- Folding arm of a 45 g drone; it carries one motor and is the landing foot there. Heights from the ground, mm.
- Motor: 7 x 16 can, base at 1.7, axis 28.3 from the pivot, on a pad that pokes through the foot, 3.2 across; the pad's flange, 4.4 across, lies under the can from 1.0 to 1.7.
- Pivot: chassis ear, bore 3.6, height 8.6 to 10.5. Below it a disc with two dogs, 1.0 wide, 0.6 high, and a 1.4 screw.
- In the root: detent disc 6.8 x 0.9, rim slots down to radius 2.64 (one 78.5° wide, two 1.1 mm at ±120° from it), under a spring 5 outside, 3.6 inside, 4.2 long.
- Folds 106° forward between chassis stops, radius 4.5 to 6, up to 14.4. A hook catches it 11.2 out.
- Two 0.6 leads run from the motor's base to the pivot axis; bend radius at least 1.8.
- At the motor: 5 N up, 10 N sideways.
- Must show that it takes the counter-clockwise propeller, whose blades carry a 1.2 bead.
- 100,000 yearly.

A beginner's landings call for something that bends before it breaks, so this is PA6, moulded along the motor's axis with pod, beam and pivot in one.

The beam is an H section 4 mm deep with 0.8 mm walls; the leads lie in its lower channel. A 5 N landing gives 120 N mm beside the knuckle, and the two walls alone carry that at 28 MPa.

The pod grips the can with four ribs at 6.8 mm. Slits below the ribs let the tool form their lower ends.

The knuckle is hollow around a 3.4 mm journal, to house spring and detent disc. The leads climb a groove outside it and turn in to the axis, where folding only twists them. That groove and its notch cut the wall, so a curved liner, 76° long, carries the wall on behind them and also keys the disc. A lug on the knuckle meets the folded stop, and a small bead marks the propeller's hand.

The model, in CadQuery:

```python
"""Rear left arm."""

import math
import cadquery as cq

DRAFT = 0.6
PILOT_D = 1.1
REAR_REACH = 28.3
MOTOR_D = 7
BEAD_D = 1.2
FOOT_Z, POD_FLOOR_Z = 0.3, 1.0
CAGE_R, COLLAR_R, COLLAR_Z, COLLAR_TOP = 4.5, 5.25, 9.8, 15.2
POD_BORE_D, POD_GRIP_D = MOTOR_D + 0.25, MOTOR_D - 0.2  # the bore clears a 7 mm can, four straight ribs grip it
WINDOW_W, WINDOW_Z, WINDOW_ANGLES = 1.4, 5.6, (-90, 0, 90)
SLIT_W, SLIT_TOP, SLIT_ANGLES = 1.2, 6.4, (-135, -45, 45, 135)
DUCT_REACH, DUCT_W = 5.9, 4.4
LEAD_D, LEAD_BEND, LEAD_GRIP = 0.6, 1.8, 1.1  # AWG 28, its least radius, and the gap that grips a pair
PLUG_WAY_W, PLUG_WAY_Z = 3, 6.1  # window in the duct's back, which a motor's plug, 1.4 thick, passes on edge
BUFFER_D = 3.2
ARM_WALL, ARM_Z, ARM_TOP, WEB_Z = 0.8, 10.6, 14.6, 11.9
KNUCKLE_R, KNUCKLE_TOP, KNUCKLE_WALL = 4.3, 17, 0.8
JOURNAL_D = 3.4
DOG_W = 1.0
DOG_H = 0.6
REAR_UNDER_RIB = [(2.5, -3), (16, -3), (16, -1.7), (6, -1.1), (3.4, -0.9)]
POD_BLEND = [(-9, 1.5), (-4, 1.5), (-4, 3.2), (-6.4, 2.6), (-9, 2.1)]  # of the beam's wall into the collar
REAR_BEAM = [(0, -2.8), (REAR_REACH - 2.5, -2.15), (REAR_REACH - 2.5, 2.15), (0, 2.8)]
REAR_KEEPERS = [((8.5, 0), 4.6), ((18, 0), 4.2)]
REAR_GROOVE = 54
GROOVE_R = 3.65
GROOVE_Z = 16.6
REAR_NOTCH = 0
REAR_BEAD = (19, 2.2)
CATCH_LUG_AT, CATCH_LUG_L, CATCH_LUG_Z = 11.2, 3.7, 9.95
CLIP_REACH, CLIP_W = 8.8, 2.2
STOP_LUG_R, STOP_LUG_ANGLES, STOP_LUG_TOP = 5.2, (-71, -34), 12.6
STOP_STEP_R, STOP_STEP_TO, STOP_STEP_TOP = 4.9, -49, 14.2  # the lug's upper tier
LINER_AT, LINER_SPAN = -18, 76  # its middle, from the groove; in degrees
KEYS, KEY_R = [(120, 1.0), (240, 1.0)], 2.7  # ribs in the knuckle that turn the detent disc: angle from the liner and width; inner radius of these two and the liner
SPRING_SEAT_Z = 15.7
BELLY_Z = 8.6
LOW, HIGH = 5, 40  # levels below and above the knuckle, to which cuts run
ORIGIN, UP = (0, 0, 0), (0, 0, 1)


def polar(r, angle, about=(0, 0)):
    return about[0] + r * math.cos(math.radians(angle)), about[1] + r * math.sin(math.radians(angle))


def rect(x0, x1, y0, y1):
    (x0, x1), (y0, y1) = sorted((x0, x1)), sorted((y0, y1))
    return [(x0, y0), (x1, y0), (x1, y1), (x0, y1)]


def inset(points, by):
    """A counter-clockwise outline, moved inward."""
    corners, moved = [cq.Vector(x, y, 0) for x, y in points], []
    for before, here, after in zip(corners[-1:] + corners, corners, corners[1:] + corners):
        a, b = (cq.Vector(*UP).cross(way).normalized() for way in (here - before, after - here))
        moved.append((here + (a + b) * (by / (1 + a.dot(b)))).toTuple()[:2])
    return moved


def outline(points, z, radius=0.0):
    """A level wire, its corners rounded to the radius."""
    wire = cq.Wire.makePolygon([cq.Vector(x, y, z) for x, y in points], close=True)
    return wire.fillet2D(radius, wire.Vertices()) if radius else wire


def prism(points, z0, z1, draft=0.0, radius=0.0):
    """An outline drawn from z0 to z1; with draft it narrows toward z1."""
    if not draft:
        return cq.Workplane("XY", origin=(0, 0, z0)).polyline(points).close().extrude(z1 - z0)
    far = inset(points, abs(z1 - z0) * math.tan(math.radians(draft)))
    return cq.Workplane(obj=cq.Solid.makeLoft([outline(points, z0, radius), outline(far, z1, radius)], True))


def post(at, d, z0, z1, draft=0.0):
    """A round post from z0 up to z1; with draft it narrows toward z1."""
    if not draft:
        return cq.Workplane("XY", origin=(*at, z0)).circle(d / 2).extrude(z1 - z0)
    top_r = d / 2 - (z1 - z0) * math.tan(math.radians(draft))
    return cq.Workplane(obj=cq.Solid.makeCone(d / 2, top_r, z1 - z0, cq.Vector(*at, z0), cq.Vector(*UP)))


def ring_part(r0, r1, a0, a1, z):
    """The outline of part of a ring, counter-clockwise between two angles."""
    inner, outer = ([polar(r, a) for a in (a0, (a0 + a1) / 2, a1)] for r in (r0, r1))
    return (
        cq.Workplane("XY", origin=(0, 0, z))
        .moveTo(*outer[0])
        .threePointArc(outer[1], outer[2])
        .lineTo(*inner[2])
        .threePointArc(inner[1], inner[0])
        .close()
        .val()
    )


def sector(r0, r1, angles, z0, z1, draft=0.0):
    """Part of a ring, drawn from z0 to z1; with draft it narrows toward z1."""
    less = abs(z1 - z0) * math.tan(math.radians(draft))
    turn = math.degrees(less / r0)
    near = ring_part(r0, r1, *angles, z0)
    far = ring_part(r0 + less, r1 - less, angles[0] + turn, angles[1] - turn, z1)
    return cq.Workplane(obj=cq.Solid.makeLoft([near, far], True))


def across(profile, x0, x1):
    """A cross profile (y, z), drawn along the arm from x0 to x1."""
    return cq.Workplane("YZ", origin=(x0, 0, 0)).polyline(profile).close().extrude(x1 - x0)


def turned(profile):
    """A half section (r, z), revolved about z."""
    return cq.Workplane("XZ").polyline(profile).close().revolve(360, (0, 0, 0), (0, 1, 0))


def pod_room():
    """What the upper core forms in a pod: motor seat, collar, windows and the leads' duct, which has a floor."""
    bore, grip, rib_top = POD_BORE_D / 2, POD_GRIP_D / 2, COLLAR_TOP - 0.2
    room = turned([(0, 0), (BUFFER_D / 2 + 0.05, 0), (BUFFER_D / 2 + 0.05, POD_FLOOR_Z), (bore, POD_FLOOR_Z),
                   (bore + 0.1, ARM_Z - 0.3), (bore + 0.35, ARM_Z), (CAGE_R + 0.03, ARM_Z), (CAGE_R + 0.1, 17), (0, 17)])
    rib = turned([(grip, 0), (COLLAR_R, 0), (COLLAR_R, rib_top), (grip + 0.35, rib_top), (grip, rib_top - 0.7)])
    rib = rib.intersect(prism(rect(3, 6, -0.52, 0.52), 0, rib_top, DRAFT))
    for angle in SLIT_ANGLES:  # each rib stands over a slit, whose steel forms its lower end
        room = room.cut(rib.rotate(ORIGIN, UP, angle))
    window = prism(rect(3, 5, -WINDOW_W / 2, WINDOW_W / 2), ARM_Z + 0.1, WINDOW_Z, 1)
    window = window.intersect(post((0, 0), 2 * CAGE_R + 0.06, 0, 12))
    for angle in WINDOW_ANGLES:
        room = room.union(window.rotate(ORIGIN, UP, angle))
    room = room.union(prism(rect(ARM_WALL - DUCT_REACH - 0.1, -2.2, -1.35, 1.35), ARM_Z + 0.1, POD_FLOOR_Z + 0.1, DRAFT))
    return room.union(prism(rect(-DUCT_REACH - 0.3, -3, -PLUG_WAY_W / 2, PLUG_WAY_W / 2), PLUG_WAY_Z, 17, -DRAFT))


def pod_body():
    """A pod's outside, with its duct toward -x."""
    pod = turned([(0, FOOT_Z), (CAGE_R - 0.55, FOOT_Z), (CAGE_R - 0.11, FOOT_Z + 0.45), (CAGE_R, COLLAR_Z), (COLLAR_R - 0.3, COLLAR_Z),
                  (COLLAR_R, ARM_Z), (COLLAR_R - 0.05, COLLAR_TOP), (0, COLLAR_TOP)])
    pod = pod.union(prism(rect(-DUCT_REACH - 0.1, 0, -DUCT_W / 2, DUCT_W / 2), ARM_Z, FOOT_Z, DRAFT, 0.7))
    blend = prism(POD_BLEND, ARM_Z, ARM_TOP - 0.02, DRAFT)
    pod = pod.union(blend).union(blend.mirror("XZ"))
    slit = prism(rect(3.1, 5, -SLIT_W / 2, SLIT_W / 2), 0, SLIT_TOP, 1)
    for angle in SLIT_ANGLES:
        pod = pod.cut(slit.rotate(ORIGIN, UP, angle))
    return pod


def lead_groove(angle):
    """The leads' groove in a knuckle; its floor follows their two bends."""
    floor, crest, half = GROOVE_R - LEAD_D / 2, GROOVE_R - LEAD_BEND, LEAD_D / 2
    end = (crest - LEAD_BEND - half, GROOVE_Z + LEAD_BEND)
    groove = (
        cq.Workplane("XZ")
        .moveTo(*end)
        .lineTo(KNUCKLE_R + 1, GROOVE_Z + LEAD_BEND)
        .lineTo(KNUCKLE_R + 1, ARM_Z)
        .lineTo(floor + 0.05, ARM_Z)
        .lineTo(floor, GROOVE_Z - LEAD_BEND)
        .threePointArc(polar(LEAD_BEND - half, 45, (crest, GROOVE_Z - LEAD_BEND)), (crest, GROOVE_Z - half))
        .threePointArc(polar(LEAD_BEND + half, 225, (crest, GROOVE_Z + LEAD_BEND)), end)
        .close()
        .extrude(LEAD_GRIP, both=True)
    )
    sides = prism(rect(-1, KNUCKLE_R + 0.35, 0.04 - LEAD_GRIP / 2, LEAD_GRIP / 2 - 0.04), ARM_Z, 18, -DRAFT)
    return groove.intersect(sides).rotate(ORIGIN, UP, angle)


def lead_notch(start, groove):
    """The leads' way from the beam's channel to the groove, open downward; its back runs out at a tangent, its roof is rounded where they turn up."""
    r, back = LEAD_BEND - LEAD_D / 2, GROOVE_R - 0.2
    run_out = prism(rect(0, back, -KNUCKLE_R, 0), LOW, HIGH).rotate(ORIGIN, UP, groove + LINER_AT)
    roof = (
        cq.Workplane("YZ")
        .moveTo(-9, WEB_Z)
        .lineTo(-LEAD_GRIP / 2 - r, WEB_Z)
        .threePointArc(polar(r, -45, (-LEAD_GRIP / 2 - r, WEB_Z + r)), (-LEAD_GRIP / 2, WEB_Z + r))
        .lineTo(-LEAD_GRIP / 2, LOW + HIGH)
        .lineTo(-9, LOW + HIGH)
        .close()
        .extrude(KNUCKLE_R + 1)
        .rotate(ORIGIN, UP, groove)
    )
    return sector(back, KNUCKLE_R + 0.25, (start, groove), ARM_Z, WEB_Z + r).cut(run_out).cut(roof)


def keeper(span):
    """A bar across the beam's channel, into whose funnelled gap the leads are pushed."""
    half = LEAD_GRIP / 2
    gap = [(-half - 0.3, ARM_Z), (half + 0.3, ARM_Z), (half, ARM_Z + 0.35), (half, WEB_Z), (-half, WEB_Z), (-half, ARM_Z + 0.35)]
    return prism(rect(-0.35, 0.35, -span / 2, span / 2), ARM_Z, WEB_Z).cut(across(gap, -1, 1))


def beam():
    """An H-section beam with its keepers and ribs."""
    body = prism(REAR_BEAM, ARM_Z, ARM_TOP, DRAFT)
    body = body.cut(prism(inset(REAR_BEAM, ARM_WALL), ARM_TOP, WEB_Z + ARM_WALL, DRAFT))
    body = body.cut(prism(inset(REAR_BEAM, ARM_WALL), ARM_Z, WEB_Z))  # lead channel
    within = prism(inset(REAR_BEAM, ARM_WALL / 2), ARM_Z, ARM_TOP)
    for at, span in REAR_KEEPERS:
        body = body.union(keeper(span).translate((*at, 0)).intersect(within))
    clip = (  # U-shaped rib by the root
        cq.Workplane("XY", origin=(0, 0, WEB_Z + ARM_WALL))
        .slot2D(2 * CLIP_REACH + CLIP_W, CLIP_W)
        .slot2D(2 * CLIP_REACH + CLIP_W - 1.2, CLIP_W - 1.2)
        .extrude(1.7)
        .intersect(prism(rect(2, CLIP_REACH + CLIP_W, -CLIP_W, CLIP_W), ARM_Z, KNUCKLE_TOP))
    )
    under = prism(REAR_UNDER_RIB, ARM_Z, WEB_Z).intersect(within)
    return body.union(clip).union(under).union(post(REAR_BEAD, BEAD_D, ARM_Z, ARM_TOP - 0.8, DRAFT))


def arm():
    """An arm about its pivot: an H-section beam between a pod and a hollow knuckle, which houses the detent."""
    r, liner = JOURNAL_D / 2, REAR_GROOVE + LINER_AT
    part = beam().union(turned([(0, ARM_Z), (KNUCKLE_R, ARM_Z), (KNUCKLE_R - 0.07, KNUCKLE_TOP - 0.3),
                                (KNUCKLE_R - 0.35, KNUCKLE_TOP), (0, KNUCKLE_TOP)]))
    part = part.cut(post((0, 0), 2 * (KNUCKLE_R - KNUCKLE_WALL), ARM_Z, SPRING_SEAT_Z, DRAFT))
    part = part.union(turned([(0, BELLY_Z), (r - 0.25, BELLY_Z), (r, BELLY_Z + 0.3), (r, ARM_Z),
                              (r + 0.05, SPRING_SEAT_Z), (0, SPRING_SEAT_Z)]))  # journal
    part = part.union(sector(KEY_R, KNUCKLE_R - 0.4, (liner - LINER_SPAN / 2, liner + LINER_SPAN / 2), ARM_Z, SPRING_SEAT_Z, -DRAFT))
    for angle, width in KEYS:
        key = prism(rect(KEY_R - 0.05, KNUCKLE_R - 0.4, -width / 2 - 0.05, width / 2 + 0.05), SPRING_SEAT_Z, ARM_Z, DRAFT)
        part = part.union(key.rotate(ORIGIN, UP, liner + angle))
    part = part.cut(post((0, 0), PILOT_D, BELLY_Z, SPRING_SEAT_Z))
    dog = prism(rect(1, 3, -DOG_W / 2, DOG_W / 2), BELLY_Z, BELLY_Z + DOG_H + 0.1)
    part = part.cut(dog).cut(dog.mirror("YZ"))
    part = part.cut(lead_groove(REAR_GROOVE)).cut(lead_notch(REAR_NOTCH, REAR_GROOVE))
    part = part.union(pod_body().translate((REAR_REACH, 0, 0)))
    return part.cut(pod_room().translate((REAR_REACH, 0, 0)))


def rear_arm():
    """The rear arm, as it lies on the left side."""
    x0, x1, face = CATCH_LUG_AT - CATCH_LUG_L / 2, CATCH_LUG_AT + CATCH_LUG_L / 2, -2.5
    catch_lug = across([(face + 0.1, ARM_Z), (face - 0.35, CATCH_LUG_Z), (face - 0.6, CATCH_LUG_Z), (face - 0.95, ARM_Z), (face - 0.9, WEB_Z - 0.2),
                        (face + 0.1, WEB_Z + 0.2)], x0, x1)  # lug for the chassis' hook
    stop_lug = sector(KNUCKLE_R - 0.4, STOP_LUG_R, STOP_LUG_ANGLES, ARM_Z, STOP_LUG_TOP)
    stop_step = sector(KNUCKLE_R - 0.4, STOP_STEP_R, (STOP_LUG_ANGLES[0], STOP_STEP_TO), STOP_LUG_TOP, STOP_STEP_TOP)
    return arm().union(catch_lug).union(stop_lug).union(stop_step)


result = rear_arm()
```
